By hand alone, this part must draw a plug-in aircraft arm tight against its socket and hold it there through vibration, rain and sea air. Measured from the joint face outward, the arm has a flange of 31 mm diameter and 3 mm thickness and then a 28 mm tube, along which the part slides when released; inward, the socket has an M33 x 1.5 male thread 6.5 mm long in anodised aluminium, then an O-ring of 1.5 mm cord in a groove of 31 mm diameter, and from 9.5 mm a 38 mm head. A person leaning on the arm puts 36 N m on the joint, which is up to 1.2 kN at the flange's edge if nothing else helps; 1,800 are needed a year.

A union nut does this: it turns freely on the arm and pulls the flange home without turning the arm. I turn it from 6061-T6 bar, with everything on one axis.

The lip has a 28.4 mm bore, so it slides along the 28 mm tube yet overlaps the 31 mm flange by 1.3 mm all round. It is 2.5 mm thick. If only a third of the rim carried the 1.2 kN, shear would be 1,200/(32 × 2.5) = 15 N/mm².

Behind the thread a plain skirt of 33.4 mm bore runs over the O-ring. The gap to the groove is 1.2 mm, so the 1.5 mm cord is squeezed by a fifth; it seals the thread's inner end and brakes the ring against vibration. The outer end has no seal, only the lip's metal seat on the flange, and rain and salt can creep in there. So the thread must be kept filled with silicone grease. The skirt ends 0.5 mm short of the socket's head, so the ring always seats on the flange first.

The outside is 37 mm over a straight knurl, for a full grip; left smooth, it would slip in a wet hand. The knurl has 116 grooves at 1 mm pitch. They are 0.4 mm deep and leave 1.4 mm of the skirt's 1.8 mm wall. Both ends are chamfered deeper than the grooves, so no ridge ends in a sharp point. The knurl is rolled before the ring is bored, while the bar is still solid. Rolling raises the ridges, so the bar is first turned to about 36.7 mm. Anodising all over, as on the socket, keeps the threads from galling.

CAD program (FreeCAD, mm):

```python
"""Lock ring. A union nut, drawn with its knurl and without its thread. It stays on the arm, held by the arm's flange. x = 0 is the joint face, and +x runs outward along the arm."""

import FreeCAD as App
import Part
from FreeCAD import Vector

FLANGE_T = 3
LOCK_D = 33
LOCK_L = 6.5
RING_D, RING_X0, RING_X1 = 37, -9, 5.5
RING_SKIRT, RING_BORE, RING_RELIEF = 33.4, 28.4, 2.5
KNURLS, KNURL_DEPTH = 116, 0.4  # straight grooves, at 1 mm pitch

ORIGIN, AXIS_X = Vector(0, 0, 0), Vector(1, 0, 0)


def outline(points):
    """A face through points."""
    points = [Vector(*p) for p in points]
    return Part.Face(Part.makePolygon(points + points[:1]))


r, skirt, lock, lip, relief = RING_D / 2, RING_SKIRT / 2, LOCK_D / 2, RING_BORE / 2, FLANGE_T - RING_RELIEF
nut = outline([(RING_X0, skirt + 0.3), (RING_X0, r - 0.6), (RING_X0 + 0.6, r), (RING_X1 - 1, r), (RING_X1, r - 1), (RING_X1, lip), (FLANGE_T, lip), (FLANGE_T, skirt), (relief, skirt),
               (relief, lock), (-LOCK_L, lock), (-LOCK_L, skirt), (RING_X0 + 0.6, skirt)]).revolve(ORIGIN, AXIS_X, 360)
# turned by half a pitch, so that the seam falls in a groove and splits no land
nut = nut.rotated(ORIGIN, AXIS_X, 180 / KNURLS)

# the knurl's grooves, which run out on the chamfers at both ends
groove = outline([(RING_X0, r + KNURL_DEPTH, 0), (RING_X0, r, KNURL_DEPTH), (RING_X0, r - KNURL_DEPTH, 0), (RING_X0, r, -KNURL_DEPTH)])
groove = groove.extrude(Vector(RING_X1 - RING_X0, 0, 0))
nut = nut.cut([groove.rotated(ORIGIN, AXIS_X, (i + 0.5) * 360 / KNURLS) for i in range(KNURLS)])

result = nut
Part.show(result)
```
